- Ends the swing of a robot arm: it hangs under the turning plate and runs into a crush damper at either end of travel.
- Datum: the plate's underside, z downward; the pin's axis is 178 from the swing axis.
- Plate: cast A356, 28 thick. It may be machined from below and drilled through; the turret covers its top out to radius 168.
- Carries a bonded polyurethane sleeve, bore 18, outside 24, from z = 13 to 33.
- Dampers: Ø25, axis at z = 23, along the pin's path.
- Force, from either side: 13 kN steady at peak torque, 32 kN in a full-speed blow.
- The fixed base reaches out to radius 151 from z = 3 down.
- Shop air, some dust. 400 a year.

A plain pin screwed into aluminium would lever its thread out, since 32 kN acts 23 below the plate. So the pin grows out of a foot, 80 × 30 × 14 with round ends, whose long side lies along the blow.

The foot is let 11 into the plate. The pocket's end takes the shear, at 32,000 / (30 × 11) = 97 MPa. Two M10 threads, 52 apart, take the bending: the more loaded screw sees about 13 kN, against some 20 kN of preload. Their heads lie outside the turret.

The pin is Ø24 down to z = 13, then Ø18 inside the sleeve. The blow bends it to about 560 MPa at that step and 470 at its root, where the cutter leaves a 2.3 mm radius. That calls for quenched and tempered 42CrMo4. The step's inner corner has a 1 mm radius, which about doubles the stress at the skin, so that a full-speed blow makes only the skin yield. A sharp corner would at least triple it, and repeated blows could start a crack. The sleeve's designer is asked for a 1.5 mm chamfer in the bore, at the end that meets the step, to clear the radius.

Pin and foot are milled in one from flat bar, so there is no joint at the most bent place. The foot is 0.1 smaller than its pocket.

The part in FreeCAD (millimetres):

```python
"""J1 stop pin. Its foot takes the shear in its pocket, and two screws the bending. J1's peak torque gives 13 kN; the dampers hold a blow at speed to 32 kN."""

import FreeCAD as App
import Part
from FreeCAD import Vector

BULL_NOSES = (2.286, 3.048)
POCKET_PLAY = 0.1  # of a milled tongue in its pocket
J1_BUFFER = (24, 13, 20)
J1_PIN_CORE = 18
J1_STEP_R = 1  # in the inner corner under the sleeve, whose bore needs a 1.5 chamfer to clear it
J1_FOOT = (80, 30, 14)
J1_FOOT_SUNK = 11
J1_FOOT_SCREWS = 52


def rod(d, z0, z1, x=0):
    return Part.makeCylinder(d / 2, z1 - z0, Vector(x, 0, z0))


def circles(shape, d, z):
    """The round edges of diameter d at height z."""
    return [e for e in shape.Edges if isinstance(e.Curve, Part.Circle)
            and abs(e.Curve.Radius - d / 2) < 1e-4 and abs(e.Curve.Center.z - z) < 1e-4]


def j1_foot_plan():
    long, wide = (size - POCKET_PLAY for size in J1_FOOT[:2])
    r = wide / 2
    x = long / 2 - r
    z = -J1_FOOT_SUNK
    return Part.Face(Part.Wire([
        Part.LineSegment(Vector(-x, -r, z), Vector(x, -r, z)).toShape(),
        Part.Arc(Vector(x, -r, z), Vector(x + r, 0, z), Vector(x, r, z)).toShape(),
        Part.LineSegment(Vector(x, r, z), Vector(-x, r, z)).toShape(),
        Part.Arc(Vector(-x, r, z), Vector(-x - r, 0, z), Vector(-x, -r, z)).toShape(),
    ]))


def j1_stop_cuts():
    return [rod(10, -J1_FOOT_SUNK - 1, -J1_FOOT_SUNK + J1_FOOT[2] + 3, s * J1_FOOT_SCREWS / 2) for s in (-1, 1)]


d, bare, long = J1_BUFFER
pin = j1_foot_plan().extrude(Vector(0, 0, J1_FOOT[2]))
pin = pin.fuse(rod(d, 0, bare)).removeSplitter()
pin = pin.makeFillet(BULL_NOSES[0], circles(pin, d, J1_FOOT[2] - J1_FOOT_SUNK))
pin = pin.fuse(rod(J1_PIN_CORE, 0, bare + long)).removeSplitter()
pin = pin.makeFillet(J1_STEP_R, circles(pin, J1_PIN_CORE, bare))
pin = pin.cut(j1_stop_cuts())

result = pin
Part.show(result)
```
